Subject: rear panel of a robot's touchscreen head, 200 a year.

Sizes run from the bottom middle of the head, seen from behind, with plus to the right. The housing's rear opening is 222 x 169 with 27 mm corners and starts 3 up. Four spacers with M4 threads end 3 inside its rim, at 95 to each side, 66 and 150 up.

The panel carries an emergency stop housing on its outside, held from within by two M4 screws 19.5 to each side, 146 up. The housing reaches down to 107, and its button stands 46 behind the panel. Expect slaps of 150 N, downward. A 4 mm cable for the button passes at 0, 133, through a grommet for a 12 mm hole. A 22 mm push button goes at +58, 140. A 36 mm speaker sits inside at -55, 138.

Electronics inside give off 6.5 W. The panel is wiped daily.

The slap decides the material. At 46 mm it makes 150 x 46 = 6.9 N m, which the two housing screws hold over 39 mm: 177 N pulling on the panel. A 3 mm sheet of 5052-H32 takes this more stiffly than plastic of the same thickness, and that thickness brings it flush with the rim.

The outline is 221 x 168, with 0.5 of play all round. Since everything on it is a hole, it is laser cut flat, then tumbled and powder coated, because hands touch it.

Four 5.5 holes meet the spacers and two of 4.5 take the housing's screws. The cable has its 12 mm hole and the push button one of 22.3. Three slots of 22 x 3 let the speaker sound through. Eleven upright slots of 24 x 3 near the bottom let the housing breathe. All are narrow enough to keep fingers out.

The slots carry off little heat, since the speaker covers the only ones higher up and warm air finds no way out at the top. The 6.5 W leave through the walls instead. The panel has 0.221 x 0.168 = 0.037 m2. At 10 W/m2K on each face it would shed them alone with the air inside about 35 K above the room's, and the housing's other walls help.

The model, in CadQuery:

```python
"""Head back."""

import cadquery as cq

SIDES = (-1, 1)


def grid(centre, along, across):
    """The four holes of a rectangular pattern."""
    return [(centre[0] + i * along / 2, centre[1] + j * across / 2) for i in SIDES for j in SIDES]


CLEAR = {3: 3.4, 4: 4.5, 5: 5.5, 6: 6.6, 8: 9}
WIDE = {4: 5.5, 5: 6.5, 6: 7}  # with more play, where the spacers may stand a little off their places
PANEL_HOLE = 22.3  # IEC 60947-5-1 panel hole
WALL = 3
HEAD_WIDTH = 228
HEAD_HEIGHT = 175
HEAD_CORNER = 30
BRACKET_SCREWS = grid((0, 108), 190, 84)
SPEAKER_AT = (-55, 138)
RELEASE_HOLE = (58, 140)
STOP_LEAD_UP = 133
POD_SCREWS = [(side * 19.5, 146) for side in SIDES]
LEAD_HOLE_D = 12


def circles(points, d):
    return cq.Workplane("XY").pushPoints(points).circle(d / 2).extrude(WALL)


def head_plate(inset=0):
    return (
        cq.Workplane("XY")
        .center(0, HEAD_HEIGHT / 2)
        .rect(HEAD_WIDTH - 2 * inset, HEAD_HEIGHT - 2 * inset)
        .extrude(WALL)
        .edges("|Z")
        .fillet(HEAD_CORNER - inset)
    )


speaker_slots = cq.Workplane("XY").center(*SPEAKER_AT).rarray(1, 7, 1, 3).slot2D(22, 3).extrude(WALL)
vent_slots = cq.Workplane("XY").center(0, 40).rarray(9, 1, 11, 1).slot2D(24, 3, 90).extrude(WALL)

back = (
    head_plate(WALL + 0.5)
    .cut(circles(BRACKET_SCREWS, WIDE[4]))
    .cut(circles(POD_SCREWS, CLEAR[4]))
    .cut(circles([(0, STOP_LEAD_UP)], LEAD_HOLE_D))
    .cut(circles([RELEASE_HOLE], PANEL_HOLE))
    .cut(speaker_slots)
    .cut(vent_slots)
)

result = back
```
